One or two pilot coils stand on each valve of a pneumatic terminal, and this part lies beneath them, encloses their lower sides and holds their cores down in the housing. From the front coil's axis and the housing's top face: the second axis is 15 mm behind; each has a 3.0 mm core with a 5.8 mm shoulder under this part, a 1.6 mm screw 5.9 mm behind it, an 8 mm wide bobbin, and yoke ears 10.3 mm across that start 6 mm up and lie 4.5 to 7.1 mm ahead of it; a hood rests on this part 8.3 mm up, a column stands 7.3 mm ahead and contact pins 23.3 mm behind. At 8 bar each core pushes up with 20 N, and in one valve of six a plug does so at the rear, with a screw but no yoke to help; valves sit at 10.5 mm pitch, at -5 to 50 °C, and 120,000 are needed a year.

The hardest case is the place without a yoke, where plastic alone holds the plug down. The 20 N acts between two screws, 9.1 and 5.9 mm away: 20 x 9.1 x 5.9 / 15 = 72 N·mm. A flat strip 1 mm thick, with 7.2 mm of width left beside the hole, would see 72 / 1.2 = 60 MPa and creep when warm. So the part is a channel, whose side walls stiffen the 1 mm floor and also cover the coils.

It is injection moulded in PA6-GF30, for stiffness. The ends are open and every notch and hole faces up or down, so a plain two-plate mould makes it. The walls taper by 0.5 degrees and are 0.8 to 0.95 mm thick. That keeps the outside at 10.3 mm and leaves about 0.2 mm on each side of the bobbins.

Notches 2.8 mm long take the 2.6 mm ears and key the yokes. At 30 mm long, the case stops 0.5 mm short of the contact pins.

The model, in OpenSCAD:

```openscad
// Coil case. y runs back from the valve's front end and z up from the rail's top:
// the front coil's axis is at y = 62.5 and the housing's top face at z = 11.

$fn = 96;

DRAFT = 0.5;
VALVE_W = 10.3;
HALF = VALVE_W / 2;
COLUMN_END = 55.3;
PILOT_YS = [62.5, 77.5];
FLOOR_H = 11;
CORE_D = 3;
CASE_FLOOR = 1;
CASE_WALL = 0.9;
YOKE_Z = FLOOR_H + CASE_FLOOR;
YOKE_BACK = 7.1;
YOKE_SCREW = 5.9;
YOKE_SCREW_HOLE = 1.8;
CASE_END = 85.3;
CASE_TOP = 19.3;
EAR_L = 2.6;
EAR_Z = [17, 23.5];
eps = 0.01;

function lean(h) = h * tan(DRAFT);

module block(x0, x1, y0, y1, z0, z1) {
    translate([x0, y0, z0])
        cube([x1 - x0, y1 - y0, z1 - z0]);
}

module floor_hole(y, d) {
    translate([0, y, FLOOR_H - eps])
        cylinder(d = d, h = CASE_FLOOR + 2 * eps);
}

// Open-topped channel, its walls thinning upwards on both sides
module profile() {
    outer_top = HALF - lean(CASE_TOP - FLOOR_H);
    inner_top = HALF - CASE_WALL;
    inner_floor = inner_top - lean(CASE_TOP - YOKE_Z);
    polygon([
        [-HALF, FLOOR_H],
        [HALF, FLOOR_H],
        [outer_top, CASE_TOP],
        [inner_top, CASE_TOP],
        [inner_floor, YOKE_Z],
        [-inner_floor, YOKE_Z],
        [-inner_top, CASE_TOP],
        [-outer_top, CASE_TOP]
    ]);
}

module ear_notches() {
    for (y = PILOT_YS)
        translate([0, y - YOKE_BACK, 0])
            block(-HALF, HALF, -0.1, EAR_L + 0.1, EAR_Z[0] - 0.1, EAR_Z[1] + 0.5);
    // the first notch runs out through the end of the case
    block(-HALF, HALF, COLUMN_END - 1, COLUMN_END + 1, EAR_Z[0] - 0.1, EAR_Z[1] + 0.5);
}

module case() {
    difference() {
        translate([0, CASE_END, 0])
            rotate([90, 0, 0])
                linear_extrude(height = CASE_END - COLUMN_END)
                    profile();
        ear_notches();
        for (y = PILOT_YS) {
            floor_hole(y, CORE_D + 0.1);
            floor_hole(y + YOKE_SCREW, YOKE_SCREW_HOLE);
        }
    }
}

case();
```
